- Stiffens the top of a steel bridge that holds a sprung castor, against twisting.
- Bridge: its top plate is 42 mm wide, 3 mm thick and 103 mm long, bent down at both ends with a 6 mm outside radius. Datum: the plate's upper face and centre.
- A 22 mm sleeve stands upright through the centre. It should be guided as high up as possible, and its nut needs a flat seat above.
- Worst load: when the castor hits a door sill, 560 N acts along the plate's width, 80 mm below the datum. Half the twist goes to each end of the bridge.
- The shelf's underside leaves about 50 mm above the datum.
- Yearly need: 1,200.

A flat plate is poor in torsion. 560 N at 78.5 mm below its middle puts 22 N m into each half, and a 42 × 3 mm strip would see 3 × 22,000 / (42 × 9) = 175 MPa even before the sleeve's hole is taken out.

So the cap is an inverted channel that closes the plate to a box. With about 506 mm² enclosed and 2.5 mm walls, 24 N m gives 24,000 / (2 × 506 × 2.5) = 9.5 MPa.

It is laser-cut and folded from S355, which welds readily to the bridge. The width is 38 mm, leaving 2 mm of plate on each side for a fillet weld. The legs run 100 mm and are cut to follow the bridge's end bends, so the weld goes on to the corners.

The top is 14 mm up. Its 22.25 mm hole gives the sleeve a second guide and is bored after welding, in line with the one below.

The part in build123d (millimetres):

```python
"""Bridge cap. Its legs stand on the castor bridge at z = 0, follow both its bends, and are welded to it along their length."""

from build123d import *

FLOOR_T = 2.5
BRACKET_T = 3
BRIDGE_SPAN = 97
BRIDGE_BORE = 22.25
BRIDGE_CAP_L, BRIDGE_CAP_W, BRIDGE_CAP_H = 100, 38, 14  # it closes the bridge's top to a box, which a knock on the castor can't twist


def outline(*corners):
    """A sketch through (x, y) or (x, y, radius)."""
    with BuildSketch() as sketch:
        Polygon(*[c[:2] for c in corners], align=None)
        for x, y, radius in (c for c in corners if len(c) == 3):
            fillet(sketch.vertices().sort_by_distance((x, y, 0))[0], radius)
    return sketch.sketch


def folded(t, *path):
    """The section of a sheet that lies to the left of a path of right angles."""
    ways = [(Vector(b) - Vector(a)).normalized() for a, b in zip(path, path[1:])]
    near, far = [], []
    for point, before, after in zip(path, [None, *ways], [*ways, None]):
        other = Vector(point) + sum((Vector(-w.Y, w.X) * t for w in (before, after) if w is not None), Vector())
        radii = [(), ()] if before is None or after is None else [(2 * t,), (t,)] if before.cross(after).Z > 0 else [(t,), (2 * t,)]
        near.append((*point, *radii[0]))
        far.append((other.X, other.Y, *radii[1]))
    return outline(*near, *reversed(far))


half = BRIDGE_CAP_W / 2
with BuildPart() as cap:
    with BuildSketch(Plane.YZ):
        add(folded(FLOOR_T, (half, -BRACKET_T), (half, BRIDGE_CAP_H), (-half, BRIDGE_CAP_H), (-half, -BRACKET_T)))
    extrude(amount=BRIDGE_CAP_L / 2, both=True)
    with BuildSketch(Plane.XZ):
        RectangleRounded(BRIDGE_SPAN + 2 * BRACKET_T, BRIDGE_CAP_H, 2 * BRACKET_T, align=(Align.CENTER, Align.MAX))
    extrude(amount=half, both=True, mode=Mode.SUBTRACT)
    with Locations((0, 0, BRIDGE_CAP_H)):
        Hole(BRIDGE_BORE / 2)

result = cap.part
```
